Design the coil that goes round one tooth of a 36-tooth stator. Twelve in series must give a phase its 120 turns, and each carries 12 A rms continuously.

Radii are from the motor axis:
- tooth 3.8 mm wide with 0.1 mm of insulating coat, core 23.8 mm long;
- yoke surface at 41 mm, underside of the tooth's shoe at 48.4 mm;
- an equal coil on the next tooth, 10° away, shares the slot;
- wires that link the coils run round the front of the core at about 42.5 mm radius, from about 3 mm ahead of it; a phase's coils and links are one unbroken wire;
- a turning plate passes 5.5 mm behind the core.

Heat leaves through the tooth. Ambient is up to 50 °C. We wind 54,000 a year.

120 turns over twelve coils is ten turns each. The coil is class H copper wire, 0.9 mm bare and 0.97 mm over its enamel, wound on the tooth and varnished.

Six turns lie against the tooth; a seventh would run into the shoe. Four more return over them. There the turns nest between those of the next coil, with 0.98 mm between wire centres. A fifth would come within 0.84 mm, less than the wire's own width, and thicker wire would not fit either.

Winding out and back brings both ends close to the yoke, beside the linking wires. The wire runs on into these without a joint; the model stops it 1 mm ahead of the core. The front end turns are flattened to about 3 mm to leave those wires room. At the rear they stay round and reach 3.9 mm, 1.6 mm short of the turning plate.

The current density is 12 / 0.64 = 19 A/mm², so the varnish must carry heat into the tooth.

The model, in build123d:

```python
"""Stator coil."""

from build123d import *

TOOTH_W = 3.8
SHEETS = 68
SHEET_T = 0.35
STACK = SHEETS * SHEET_T
WIRE_D = 0.9
WIRE_PITCH, EPOXY = 0.97, 0.1  # the wire over its enamel; the coat on the teeth
INNER_TURNS, OUTER_TURNS = 6, 4
COIL_START_R, END_TURN_FLAT, TAIL = 41.7, 1.8, 1


def coil_legs():
    """Where the wire passes through the slots, in the order of winding: out along the tooth, and back in a second layer."""
    inner = (TOOTH_W + WIRE_D) / 2 + EPOXY
    out = [(COIL_START_R + k * WIRE_PITCH / 2, inner * (-1) ** k) for k in range(2 * INNER_TURNS)]
    turn_r = out[-1][0] + WIRE_PITCH / 2 * (1 + WIRE_PITCH / (2 * inner))  # the step to the second layer keeps the slant of the turns
    back = [(turn_r - (k + (k > 0)) * WIRE_PITCH / 2, (inner + WIRE_PITCH) * (-1) ** k) for k in range(2 * OUTER_TURNS)]
    return out + back


def end_turn_r(leg, after):
    """At the front the end turns are flattened, to leave room for the links."""
    return min(abs(leg[1]), abs(after[1])) - END_TURN_FLAT / 2


legs = coil_legs()
with BuildPart() as coil:
    with BuildLine() as path:
        for k, (leg, after) in enumerate(zip(legs, legs[1:])):
            if k % 2:
                r = end_turn_r(leg, after)
                FilletPolyline((*leg, STACK), (*leg, -r), (*after, -r), (*after, STACK), radius=r)
            else:
                TangentArc((*leg, STACK), (*after, STACK), tangent=(0, 0, 1))
        for end in (legs[0], legs[-1]):
            Line((*end, -TAIL), (*end, STACK))
    with BuildSketch(Plane((*legs[0], -TAIL))):
        Circle(WIRE_D / 2)
    sweep(path=path.wire())

result = coil.part
```
